- Turns with a valve's handwheel at fixed height and drives the stem up or down.
- Datum: the face that bears on the lower thrust washer, z up.
- Yoke: washer z = 0 to 2, iron boss 2 to 22 with a 35 mm bore, washer 22 to 24. Washers are 35 × 45 mm. About 0.3 mm of end play wanted.
- Grease enters the boss from the side at z = 15.5.
- Handwheel: hub 24 mm high, standing at z = 24.3, with a hexagon hole 31.2 mm across flats; clamped by a 0.8 mm plate and an M30x1.5 slotted nut 7 mm high.
- Stem: Tr18x4 left-hand, doesn't turn.
- Thrust: 14 kN upward when shutting, 5.5 kN downward when opening; 49 N m from the wheel.
- Greased, damp air; 4,000 a year.

Against a stainless stem the nut should be the softer, sliding partner, so it is brass CW617N. Journal and both threads are turned in one chucking, which keeps the stem true to the yoke.

A 44 mm collar takes the shutting thrust on the lower washer: 14 kN over 558 mm² is 25 MPa. When opening, the hub bears on the upper washer instead.

The stem thread is 32 mm long, eight turns. With 2 mm of contact depth that is about 800 mm², or 17 MPa. Below it the bore opens to 19 mm and clears the stem.

The journal is 34.85 mm, 0.15 mm under the boss. A ring groove 4 mm wide and 1 mm deep at z = 15.5 spreads the grease round it.

The hexagon is 31 mm across flats and 21.5 mm long. It stops 2.5 mm below the hub's top, so the slotted nut clamps the hub on its shoulder and not on the hexagon's end.

The model, in CadQuery:

```python
"""Yoke nut."""

from math import cos, radians, tan
import cadquery as cq

JOINT = 119
BLOCK_Z = 61
BLOCK_H = 22
ORING_DEPTH = 2
YOKE_TOP = 222
YOKE_H = 20
YOKE_BORE = 35
NIPPLE_Z = 215.5
LEAD = 4
NUT_MINOR = 14
NUT_MAJOR = 18.5
THREAD_TIP = 1.4
THREAD_ANGLE = 30
STEM_Z = BLOCK_Z + BLOCK_H - ORING_DEPTH
STEM_L = 317
WASHER_T = 2
END_PLAY = 0.3
COLLAR_D, COLLAR_T, JOURNAL_D, HEX_AF, HEX_L = 44, 6, YOKE_BORE - 0.15, 31, 21.5
JOURNAL_L, SLEEVE_Z = YOKE_H + 2 * WASHER_T + END_PLAY, JOINT + YOKE_TOP - YOKE_H - WASHER_T
TOP_D = 30
SLEEVE_L = 63
NUT_THREAD_L, SLEEVE_BORE = 32, 19
GREASE_Z, GREASE_W, GREASE_DEPTH = JOINT + NIPPLE_Z - SLEEVE_Z, 4, 1  # a ring groove that feeds the journal and both washers
NUT_PHASE = (STEM_Z + STEM_L + LEAD / 2 - SLEEVE_Z - SLEEVE_L) % LEAD  # its ridge lies in the stem's groove


def thread_groove(root, crest, last, turns):
    """The turns of a left-hand trapezoidal groove, downward from where its middle crosses +X at z = last."""
    over = crest + (0.3 if crest > root else -0.3)
    mouth = THREAD_TIP / 2 + abs(over - root) * tan(radians(THREAD_ANGLE / 2))
    helix = cq.Wire.makeHelix(LEAD, LEAD, root, lefthand=True)
    turn = (
        cq.Workplane("XZ")
        .polyline([(root, -THREAD_TIP / 2), (over, -mouth), (over, mouth), (root, THREAD_TIP / 2)])
        .close()
        .sweep(helix, isFrenet=True)
    )
    return [turn.translate((0, 0, last - n * LEAD)) for n in range(turns)]


start = SLEEVE_L - NUT_THREAD_L
nut = (
    cq.Workplane("XZ")
    .polyline([
        (SLEEVE_BORE / 2, -COLLAR_T), (COLLAR_D / 2, -COLLAR_T), (COLLAR_D / 2, 0), (JOURNAL_D / 2, 0),
        (JOURNAL_D / 2, GREASE_Z - GREASE_W / 2), (JOURNAL_D / 2 - GREASE_DEPTH, GREASE_Z - GREASE_W / 2),
        (JOURNAL_D / 2 - GREASE_DEPTH, GREASE_Z + GREASE_W / 2), (JOURNAL_D / 2, GREASE_Z + GREASE_W / 2),
        (JOURNAL_D / 2, JOURNAL_L + HEX_L - 1), (JOURNAL_D / 2 - 1, JOURNAL_L + HEX_L),
        (TOP_D / 2, JOURNAL_L + HEX_L), (TOP_D / 2, SLEEVE_L - 1), (TOP_D / 2 - 1, SLEEVE_L),
        (NUT_MINOR / 2, SLEEVE_L), (NUT_MINOR / 2, start), (SLEEVE_BORE / 2, start),
    ])
    .close()
    .revolve(360, (0, 0, 0), (0, 1, 0))
)
around_hex = (
    cq.Workplane("XY")
    .workplane(offset=JOURNAL_L)
    .circle(COLLAR_D / 2)
    .polygon(6, HEX_AF / cos(radians(30)))
    .extrude(HEX_L)
)
nut = nut.cut(around_hex)
for turn in thread_groove(NUT_MAJOR / 2, NUT_MINOR / 2, SLEEVE_L + NUT_PHASE, NUT_THREAD_L // LEAD + 3):
    nut = nut.cut(turn)

result = nut
```
